We need the fixed housing for a robot wheel's steering bearings, 40 a year. Take the underside of the printed mounting plate as zero, up positive.

The plate is 10 mm thick, with a 58.2 mm hole and six M4 threaded inserts in its underside on a 72 mm circle. A motor cap on top of the plate centres itself on the housing with a 58.2 mm bore and leaves room up to 23.5 mm.

Two 40 x 52 x 7 mm ball bearings sit at -4 to 3 and 16 to 23 mm. Their outer rings are 49 mm inside. A 13 mm spacer, held within 0.02 mm, separates the inner rings, which are clamped on a turning spindle. Turning parts lie 5 mm under the plate out to 86 mm diameter, and 3 mm under it beyond that.

The tyre touches the floor 270 mm below zero. It pushes up with 98 N and sideways with up to 78 N.

The side force acts 289.5 mm below the upper bearing's middle, so it loads the lower bearing with 78 x 289.5 / 20 = 1,130 N. A printed seat would creep under that, so I turn the housing from 6061-T6.

Both seats are bored to 51.985 mm, a light press fit, on either side of a 13 mm shoulder. Seats and shoulder are cut in one chucking, so the bearings line up. The shoulder matches the spacer, with each face held within 0.02 mm, so that clamping the inner rings does not preload the balls. Its 49 mm bore touches only the outer rings.

A flange, 84 x 4 mm, lies under the plate. The wheel's upward push goes from the lower bearing through the shoulder and flange straight into the plate, not into the screws. The flange leaves 1 mm to the turning parts, so the six M4 screws are countersunk.

The 58 mm barrel fits plate and cap and leaves a 3 mm wall round the seats.

CAD program (FreeCAD, mm):

```python
"""Bearing housing. Holds two 6808 bearings. The lower one bears the weight against the shoulder, and the flange passes it up into the plate.
Here z = 0 is the flange's underside, 4 mm below the plate's underside; up is positive."""

import math
import FreeCAD as App
import Part
from FreeCAD import Vector

CLEAR = {3: 3.4, 4: 4.5, 5: 5.5}  # clearance holes
LEAD_IN = 0.5
BAR_CHAMFER = 0.4  # on turned ends
METAL_PRESS = 0.015
B6808 = (40, 52, 7, 44, 49)
SEAT_6808 = B6808[1] - METAL_PRESS
HOUSING_D, HOUSING_FLANGE_D, HOUSING_FLANGE_T, BEARING_SPAN = 58, 84, 4, 20
HOUSING_SCREW_R, HOUSING_SCREW_COUNT = 36, 6
HOUSING_H = BEARING_SPAN + B6808[2]


def polar(radius, angle):
    return radius * math.cos(math.radians(angle)), radius * math.sin(math.radians(angle))


HOUSING_SCREWS = [polar(HOUSING_SCREW_R, 360 / HOUSING_SCREW_COUNT * k) for k in range(HOUSING_SCREW_COUNT)]


def turned(*outline):
    """A solid of revolution about Z from its half section, as (radius, height) corners."""
    points = [Vector(r, 0, z) for r, z in outline]
    face = Part.Face(Part.makePolygon(points + points[:1]))
    return face.revolve(Vector(0, 0, 0), Vector(0, 0, 1), 360)


def countersink(d):
    """Room for an ISO 10642 head whose face lies on z = 0."""
    return Part.makeCone(1.12 * d, d / 2, 0.62 * d)


edge, barrel, flange, seat, lip, width = BAR_CHAMFER, HOUSING_D / 2, HOUSING_FLANGE_D / 2, SEAT_6808 / 2, B6808[4] / 2, B6808[2]
blank = turned((seat + LEAD_IN, 0), (flange - edge, 0), (flange, edge), (flange, HOUSING_FLANGE_T), (barrel, HOUSING_FLANGE_T), (barrel, HOUSING_H - edge), (barrel - edge, HOUSING_H),
               (seat + LEAD_IN, HOUSING_H), (seat, HOUSING_H - LEAD_IN), (seat, BEARING_SPAN), (lip, BEARING_SPAN), (lip, width), (seat, width), (seat, LEAD_IN))
sink = countersink(4)
housing = blank
for x, y in HOUSING_SCREWS:
    housing = housing.cut(Part.makeCylinder(CLEAR[4] / 2, HOUSING_H, Vector(x, y, 0)))
    housing = housing.cut(sink.translated(Vector(x, y, 0)))

result = housing
Part.show(result)
```
